This is the first gear of a servo, on the motor's own shaft. The motor runs at up to 14,500 rpm and stalls at 9 mN m.

All heights are from the motor's front face. The shaft is 1.5 mm across and ends at 3.9. Near its tip it has a straight knurl, whose ridges measure 1.52. A bearing boss round it reaches 1.4. The motor goes in from below with the pinion already on it, through a hole of 5.0 mm.

It drives a brass wheel: 50 teeth, module 0.3, shift 0.03, at 9.0 mm centres, with its face from 2.6 to 3.4. Aim for a ratio of about 5.6. The wheel has the backlash. The pinion must hold on the knurl without splitting. Yearly number: 50,000.

With 50 teeth on the wheel, 9 on the pinion give 5.56. A shift of 0.5 keeps so few teeth free of undercut, which needs (17 - 9) / 17 = 0.47, and it suits the 9.0 mm centres. The outside is 3.55 mm, so the pinion passes the 5.0 mm hole.

The tooth force is only 0.009 / 0.00135 = 6.7 N. Brass C360 is enough, and it is quick to turn, ream and hob.

At 1.8 mm long it ends flush with the shaft. It overlaps the wheel by 0.5 mm at each face and stays 0.7 above the motor's boss.

The rim under the teeth is thin: (2.25 - 1.5) / 2 = 0.375 mm. So the bore is the plain shaft's size, 1.5. Only the knurl's ridges bite, and the brass they displace flows into the grooves between them. The rim is hardly stretched.

The part in FreeCAD (millimetres):

```python
"""Motor pinion. z = 0 is its lower face, 2.1 above the motor's front face; +Z points to the shaft's tip."""

import math
import FreeCAD as App
import Part
from FreeCAD import Vector

STAGE_1 = (0.3, (9, 0.5, 3.55), (50, 0.03, 15.6))
STAGE_4 = (0.5, (11, 0.3, 6.8), (33, -0.3, 17.0))
PRESSURE_ANGLE = 20
OUTPUT_BACKLASH = 0.03
MOTOR_PINION_L = 1.8
MOTOR_SHAFT_D = 1.5


def polar(r, degrees, z=0.0):
    return Vector(r * math.cos(math.radians(degrees)), r * math.sin(math.radians(degrees)), z)


def pinion_of(stage):
    """Module, teeth, shift, outside diameter and thinning of a stage's pinion. Only the last stage's pinion is thinned for backlash; this one is not."""
    return stage[0], *stage[1], OUTPUT_BACKLASH if stage == STAGE_4 else 0


def tip_d(gear):
    return gear[3]


def root_d(gear):
    module, teeth, shift, _, _ = gear
    return module * (teeth - 2.5 + 2 * shift)


def half_tooth(gear, r):
    """Half the angle that an involute tooth spans at radius r, in degrees."""
    module, teeth, shift, _, thinning = gear
    a = math.radians(PRESSURE_ANGLE)
    at_r = math.acos(min(1, module * teeth / 2 * math.cos(a) / r))
    thickness = module * (math.pi / 2 + 2 * shift * math.tan(a)) - thinning
    return math.degrees(thickness / (module * teeth) + math.tan(a) - a - math.tan(at_r) + at_r)


def toothed(gear, z=0.0):
    """Section of a spur gear at height z, with a tooth on +X."""
    module, teeth = gear[:2]
    root, tip = root_d(gear) / 2, tip_d(gear) / 2
    start = max(root, module * teeth / 2 * math.cos(math.radians(PRESSURE_ANGLE)))
    foot = start if start > root + 0.08 else root
    pitch = 360 / teeth

    def flank(r, side, mid):
        return polar(r, mid + side * half_tooth(gear, r), z)

    edges = []
    for k in range(teeth):
        mid = k * pitch
        if foot > root:
            edges.append(Part.LineSegment(flank(root, -1, mid), flank(foot, -1, mid)).toShape())
        edges.append(Part.Arc(flank(foot, -1, mid), flank((foot + tip) / 2, -1, mid), flank(tip, -1, mid)).toShape())
        edges.append(Part.Arc(flank(tip, -1, mid), polar(tip, mid, z), flank(tip, 1, mid)).toShape())
        edges.append(Part.Arc(flank(tip, 1, mid), flank((foot + tip) / 2, 1, mid), flank(foot, 1, mid)).toShape())
        if foot > root:
            edges.append(Part.LineSegment(flank(foot, 1, mid), flank(root, 1, mid)).toShape())
        edges.append(Part.Arc(flank(root, 1, mid), polar(root, mid + pitch / 2, z), flank(root, -1, mid + pitch)).toShape())
    return Part.Face(Part.Wire(edges))


pinion = toothed(pinion_of(STAGE_1)).extrude(Vector(0, 0, MOTOR_PINION_L))
pinion = pinion.cut(Part.makeCylinder(MOTOR_SHAFT_D / 2, MOTOR_PINION_L))

result = pinion
Part.show(result)
```
